- Job: closes the front of a benchtop instrument's base and is the face that the user sees.
- Datum: the centre of the opening, on the outside of the front wall.
- The opening is 190 mm wide and runs the wall's full height of 87 mm.
- The wall is 2 mm sheet. It has four M4 nuts on its inside, at 107 mm to either side and 32 mm above and below the centre.
- At 119.5 mm either side of the centre the wall turns outward by 45°, in a bend of 2 mm radius.
- The front must have nothing that catches a sleeve or a cleaning cloth.
- It is taken off with a tool only, for access to the wiring.
- Load: a hand's push. Dry, clean laboratory.
- 60 a year.

The panel has to bridge 190 mm and reach nuts that stand 107 mm out, yet stop before the wall turns at 119.5 mm. I make it 237 mm wide, which covers 23.5 mm of wall on each side and ends 1 mm short of the corners, just clear of the bends. Its height is the wall's 87 mm.

It is milled from 6 mm 6061 plate in one holding and anodised. At 60 a year that needs no tooling. The plate takes countersunk M4 heads, about 2.5 mm deep, entirely within its thickness, so nothing stands proud. The same thickness leaves room for a 3 mm bevel round the front edge, which takes away the sharp rim. The corners have a radius of 8 mm. From a screw's centre to the panel's end there are 11.5 mm, so the countersink stays well clear of the bevel.

CAD program (OpenSCAD, mm):

```openscad
// Front panel.

$fn = 96;

CLEAR = 4.5;  // hole for an M4 screw
COUNTERSINK = 2.24;  // head over thread diameter, ISO 10642
SKIRT_H = 87;
FRONT_W = 237;
FRONT_T = 6;
FRONT_R = 8;
FRONT_BEVEL = 3;
FRONT_SCREWS = [for (x = [-107, 107], y = [-32, 32]) [x, y]];
eps = 0.01;


// A plate with rounded corners and a bevel around its top.
module plate() {
    hull()
        for (x = [-1, 1], y = [-1, 1])
            translate([x * (FRONT_W / 2 - FRONT_R), y * (SKIRT_H / 2 - FRONT_R), 0]) {
                cylinder(r = FRONT_R, h = FRONT_T - FRONT_BEVEL);
                translate([0, 0, FRONT_T - FRONT_BEVEL])
                    cylinder(r1 = FRONT_R, r2 = FRONT_R - FRONT_BEVEL, h = FRONT_BEVEL);
            }
}


// A hole that runs down from the origin, through depth.
module drill(d, depth) {
    translate([0, 0, -depth - eps])
        cylinder(d = d, h = depth + 2 * eps);
}


module countersink(d, depth) {
    rim = COUNTERSINK * d / 2;
    translate([0, 0, -rim])
        cylinder(r1 = 0, r2 = rim + eps, h = rim + eps);
    drill(CLEAR, depth);
}


difference() {
    plate();
    for (p = FRONT_SCREWS)
        translate([p.x, p.y, FRONT_T])
            countersink(4, FRONT_T);
}
```
